Three of these beams form the long sides of a motion simulator's welded, six-sided base; 120 are needed a year. Measure from the base's centre at floor level, with x square to the beam: its top face lies 82 mm up, its outer face at x = 660, and its ends are cut along straight lines from (476, ±413) to (636, ±506). The neighbouring sides are only 130 mm wide, so they butt against these ends from (538, ±449) outward. Feet 10 mm thick lie under both ends and are welded on. A leg's seat is held at each end by M10 screws, tapped into a plate under the top, at (632, ±406) and (605, ±390), which bring in up to half of the leg's 4 kN push or pull, and an electrical cabinet on top is held by M6 screws at (486, ±164). A wall that carries the deck is welded to the top at x = 530.

The beam has to offer a flat top for the screws and deep walls for stiffness, and it has to weld to its neighbours. One 4 mm S235 sheet, laser cut and bent into a channel, does all of this without a press tool.

The top is 192 mm wide. That takes it in to x = 468, which leaves 18 mm between the cabinet screws and the inner face. The outer wall is 72 mm deep, exactly the height from the feet to the top, so it stands on them and can be welded there. Along the middle its lower edge is cut 17 mm higher. The inner wall is 60 mm deep.

The mitred ends are cut in the flat, so the beams meet edge to edge for welding. The M10 screws pass through 11 mm holes, while the two M6 holes are tapped in the sheet. Powder coating follows once the whole base is welded.

CAD program (build123d, mm):

```python
"""Long beam."""

import math
from build123d import *

CLEARANCE = {3: 3.4, 4: 4.5, 5: 5.5, 6: 6.6, 8: 9, 10: 11, 12: 13.5}
BEND_RADIUS = {2: 2, 3: 4, 4: 4, 6: 8}  # inside, by thickness
THIN = 2
PLATE = 4
HEAVY = 6
X, Y, Z = Vector(1, 0, 0), Vector(0, 1, 0), Vector(0, 0, 1)
BOTH = (1, -1)
UPWARD = (Align.CENTER, Align.CENTER, Align.MIN)


def sin(a):
    return math.sin(math.radians(a))


def cos(a):
    return math.cos(math.radians(a))


def tan(a):
    return math.tan(math.radians(a))


def way(bearing, rise=0):
    return Vector(cos(bearing) * cos(rise), sin(bearing) * cos(rise), sin(rise))


def grid(xs, ys):
    return [(x, y) for x in xs for y in ys]


def mirrored(half):
    """A closed outline from its half above the x axis."""
    return half + [(x, -y, *r) for x, y, *r in half[::-1] if y]


def facing(origin, normal, along=None):
    """The plane through origin with that normal; its x axis lies as near to along as it can."""
    normal = Vector(normal).normalized()
    along = Vector(along) if along is not None else (X if abs(normal.X) < 0.9 else Y)
    return Plane(origin, x_dir=along - normal * along.dot(normal), z_dir=normal)


def level(z, up=1):
    return facing((0, 0, z), Z * up)


def on(plane, points):
    return [plane.location * Pos(x, y) for x, y in points]


def outline(points, r=0):
    """A polygon with corners of radius r; a third number is that corner's own radius."""
    with BuildSketch() as sketch:
        Polygon(*[p[:2] for p in points], align=None)
        for x, y, *own in points:
            if radius := (own or [r])[0]:
                fillet(sketch.vertices().sort_by_distance((x, y, 0))[0], radius)
    return sketch.sketch


def oblong(x0, y0, x1, y1, r=0):
    return outline([(x0, y0), (x1, y0), (x1, y1), (x0, y1)], r)


def wall(plane, t, sketch):
    """Sheet or plate on the plane, t thick along its normal."""
    extrude((plane * sketch).faces(), t, dir=plane.z_dir)


def pocket(plane, depth, *sketches):
    extrude([f for s in sketches for f in (plane * s).faces()], depth, dir=plane.z_dir, mode=Mode.SUBTRACT)


def pierce(plane, t, *sketches):
    pocket(plane.offset(-0.2), t + 0.4, *sketches)


def folded(plane, a, b, angle):
    """The plane of a flange on the edge a to b, which has the sheet on its left: origin at b, x toward a, y along the flange."""
    start, end = plane.from_local_coords(b), plane.from_local_coords(a)
    along = (end - start).normalized()
    return Plane(start, x_dir=along, z_dir=plane.z_dir.rotate(Axis((0, 0, 0), along), angle))


def flange(plane, t, a, b, angle, leg, r=None, ends=(60, 60)):
    """Bends a flange on to the edge a to b. leg is its depth from the sharp corner, or its sketch; ends is how far the edge is cut back beside it."""
    r, length = r or BEND_RADIUS[t], math.dist(a, b)
    unbent, bent = folded(plane, a, b, 0), folded(plane, a, b, angle)
    back = (r + t * (angle > 0)) * tan(abs(angle) / 2)
    if isinstance(leg, (int, float)):
        leg = outline([(0, 0), (length, 0), (length, leg, t), (0, leg, t)])
    pierce(unbent, t, oblong(-ends[0], -back, length + ends[1], 1))
    section = Plane(unbent.from_local_coords((0, -back, t)), x_dir=unbent.x_dir, z_dir=unbent.y_dir) * oblong(0, 0, length, t)
    axis = Axis(unbent.from_local_coords((0, -back, t + r if angle > 0 else -r)), unbent.x_dir * math.copysign(1, angle))
    revolve(section.faces(), axis, abs(angle))
    wall(bent, t, leg - oblong(-3000, -3000, 3000, back))
    return bent


def bores(places, d, start, end):
    """Holes under each place, from start to end below it."""
    with Locations(*[p * Pos(0, 0, -end) for p in places]):
        Cylinder(d / 2, end - start, align=UPWARD, mode=Mode.SUBTRACT)


class Screws:
    """A pattern of like screws. Each place is the seat of a head, with the shank along -z; grip is what lies between the head and a nut or a profile."""

    def __init__(self, kind, d, length, places, grip=None):
        self.kind, self.d, self.length, self.places, self.grip = kind, d, length, list(places), grip
        self.name = f"{kind} screw M{d}x{length}"

    def at(self, *frames):
        return Screws(self.kind, self.d, self.length, [f * p for f in frames for p in self.places], self.grip)

    def only(self, *which):
        return Screws(self.kind, self.d, self.length, [self.places[k] for k in which], self.grip)


def clear(*patterns):
    for s in patterns:
        bores(s.places, CLEARANCE[s.d], -0.2, s.length + 0.2)


def tap(*patterns, beyond=3):
    """Tapped holes that run through."""
    for s in patterns:
        bores(s.places, s.d, -0.2, s.length + beyond)


CORNER_BEARINGS = (-90, 30, 150)  # the base's short sides
NODE_BEARINGS = (-30, 90, 210)  # the base's long sides, and the cockpit's nodes
LOWER_R, LOWER_SPREAD, LOWER_Z = 763, 316, 165  # lower joint: out, to each side, up
UPPER_R, UPPER_SPREAD, UPPER_Z = 690, 63, 826  # upper joint, parked
STUB_RISE, NODE_SPLAY = 35, 15  # lean of the swivel axes


class Leg:
    """The frames of one leg: tube and rod have z along the leg, the swivels z along their own axes; y is a hinge pin."""

    def __init__(self, bearing, side):
        node = bearing + 60 * side
        self.lower = way(bearing) * LOWER_R + way(bearing + 90 * side) * LOWER_SPREAD + Z * LOWER_Z
        self.upper = way(node) * UPPER_R + way(node - 90 * side) * UPPER_SPREAD + Z * UPPER_Z
        self.along = (self.upper - self.lower).normalized()
        foot, head = way(bearing + 30 * side, STUB_RISE), way(node - NODE_SPLAY * side, -STUB_RISE)
        self.tube, self.rod = facing(self.lower, self.along, foot).location, facing(self.lower, self.along, head).location
        self.lower_swivel, self.upper_swivel = facing(self.lower, foot, self.along).location, facing(self.upper, head, -self.along).location
        self.lower_seat, self.upper_seat = facing(self.lower, foot, Z).location, facing(self.upper, head, Z).location
        self.corner = Pos(self.lower.X, self.lower.Y) * Rot(0, 0, bearing + 30 * side)
        self.side, self.long_side = side, Rot(0, 0, node)


LEGS = [Leg(bearing, side) for bearing in CORNER_BEARINGS for side in BOTH]
LONGS = [Rot(0, 0, a) for a in NODE_BEARINGS]
SHORT_R, LONG_R, CORNER_CUT = 780, 660, 47  # the rim's faces, and how much of each the corner takes
LONG_WIDE = 192
FOOT_T = 10
RIM_Z = 82
BEARER_X = 240
SEAT_SCREWS = Screws("Cap", 10, 20, on(level(RIM_Z + HEAVY), grid((-68, -100), (-72, 72))))


def half_side(own, other):
    """Half the length of a hexagon's side that lies own from the middle, between sides that lie other from it."""
    return (other - own * cos(60)) / sin(60)


CABINET = (215, 500, 180, 76)
CASE_FLOOR = RIM_Z + THIN
CABINET_SCREWS = Screws("Button", 6, 8, on(level(CASE_FLOOR), grid((BEARER_X, CABINET[1] - 14), (-164, 164))))


def beam(out, other, wide, leg):
    """A rim channel, mitred at both ends; leg(length, height) is its outer wall."""
    top, half = level(RIM_Z, -1), half_side(out, other)
    nose, end, inner = CORNER_CUT * sin(30) + PLATE, half - CORNER_CUT, half - wide * tan(30)
    wall(top, PLATE, outline(mirrored([(out, half - nose / sin(30)), (out - nose * cos(30), half - nose * sin(30)), (out - wide, inner)])))
    flange(top, PLATE, (out, -end), (out, end), 90, leg(2 * end, RIM_Z - FOOT_T))
    flange(top, PLATE, (out - wide, inner - 6), (out - wide, 6 - inner), 90, 60)


with BuildPart() as piece:
    beam(LONG_R, SHORT_R, LONG_WIDE, lambda long, high: oblong(0, 0, long, high) - Pos(long / 2, high) * outline([(-258, 1), (-228, -17), (228, -17), (258, 1)]))
    clear(SEAT_SCREWS.at(*[LONGS[0].inverse() * leg.corner for leg in (LEGS[0], LEGS[3])]))
    tap(CABINET_SCREWS)

result = piece.part
```
